Keystone jacks clip into a patch panel from behind. This part is the wall they clip to, and it takes the push when a plug goes in. Sizes in mm, from the panel's middle (y) and lower edge (z).

Requirements:
- 50,000 a year, for dry indoor cabinets, black.
- 24 jacks, 14.5 wide, pitch 18.3, centred on y 0. Each needs an opening with its lower edge at z 13.5, 19.3 to 19.6 high, in a wall 1.2 to 1.6 thick, all as finished.
- It rests on eight standoffs, 4.2 in diameter with M3 threads, at y ±67.5 and ±202.5, z 6.3 and 37.3.
- In front of it, the panel's face has a window for each jack's nose, 14.9 wide and 16.9 high before paint, at the same y and with its lower edge also at z 13.5. The openings must line up with these.
- Three arms, 10 wide, pass through its plane at y 0 and ±215.5. Their tops are at z 3.5, with weld beads beneath. It is lowered over them.
- Room: 450 between rack posts, z 0 to 43.65.
- Any jack may be pushed rearward with 30 N. Its latch bears on the upper edge of its opening.

The wall thickness settles the sheet. DC01 steel of 1.2 mm with 0.07 mm of powder on each side gives 1.34 mm; 1 mm or 1.5 mm sheet would fall outside the range. A flat blank from a progressive die is enough, with windows and screw holes pierced at one station so that they stay in line.

Windows are 14.9 x 19.5 mm, or 14.76 x 19.36 mm coated. Holes of 3.4 mm let the plate float on its M3 screws while the openings are lined up.

Notches 13 mm wide and 4 mm high clear each arm by 1.5 mm at the sides and 0.5 mm above. 

For the push, I take the plate as clamped at the screws. The worst jack sits 40 mm from a column: 30 x 40 x 95² / 135² = 594 N mm on the 4.16 mm³ left beside the holes gives 143 MPa. That is just over DC01's yield, 140 MPa at the least, and it counts on the plate's whole height to share the load. But the latch bears on the window's upper edge, and the strip above has only 7.25 x 1.2² / 6 = 1.74 mm³ beside its hole: if it carried everything, it would see 341 MPa. The true stress lies between the two, so the plate as drawn, in DC01, misses the need: a soft coil may stay bent. It must change to HC420LA sheet of the same thickness, which bears 420 MPa at the least, and samples must prove it.

The part in FreeCAD (millimetres):

```python
"""Latch plate. The flat plate that the jacks latch behind. Three arms pass through the notches in its lower edge.
x runs rearward from the panel's face."""

import FreeCAD as App
import Part
from FreeCAD import Vector

PLATE_T = 1.2  # coated, 1.25 to 1.5: a keystone clips onto a wall of 1.2 to 1.6
CORNER_R = 1  # corners of the punched outlines
PUNCH_R = 0.5  # corners of the windows
HEIGHT = 43.65
BODY = 441  # passes between posts 450 apart
PORTS, PITCH = 24, 18.3
PORT_W = 14.9
LATCH_H = 19.5
SILL_Z = 13.5  # the same sill as the windows in the panel's face: a jack lies level, and its rib hooks to its full height
STANDOFF_L = 8
HOLE_D = 3.4
SCREW_COLUMNS, SCREW_Y = 4, 135
SCREW_Z = 31
ARM_W = 10
NOTCH_W, NOTCH_H = 13, 4  # room in the latch plate for an arm and its weld
MID_Z = HEIGHT / 2
PLATE_X = STANDOFF_L  # front of the latch plate
FIELD_W = (BODY - 3 * ARM_W) / 2  # open between two arms
FIELD_Y = (FIELD_W + ARM_W) / 2
ARM_Y = [-2 * FIELD_Y, 0, 2 * FIELD_Y]
PORT_Y = [(i - (PORTS - 1) / 2) * PITCH for i in range(PORTS)]
SCREWS = [((i - (SCREW_COLUMNS - 1) / 2) * SCREW_Y, MID_Z + side * SCREW_Z / 2)
          for i in range(SCREW_COLUMNS) for side in (-1, 1)]


def edges_along_x(shape):
    return [e for e in shape.Edges if e.BoundBox.XLength > PLATE_T / 2]


notches = [
    Part.makeBox(PLATE_T, NOTCH_W, 2 * NOTCH_H, Vector(PLATE_X, y - NOTCH_W / 2, -NOTCH_H))
    for y in ARM_Y
]

window = Part.makeBox(PLATE_T, PORT_W, LATCH_H, Vector(PLATE_X, -PORT_W / 2, SILL_Z))
window = window.makeFillet(PUNCH_R, edges_along_x(window))
windows = [window.translated(Vector(0, y, 0)) for y in PORT_Y]

holes = [
    Part.makeCylinder(HOLE_D / 2, PLATE_T, Vector(PLATE_X, y, z), Vector(1, 0, 0))
    for y, z in SCREWS
]

plate = Part.makeBox(PLATE_T, BODY, HEIGHT, Vector(PLATE_X, -BODY / 2, 0))
plate = plate.cut(notches)
plate = plate.makeFillet(CORNER_R, edges_along_x(plate))
plate = plate.cut(windows + holes)

result = plate
Part.show(result)
```
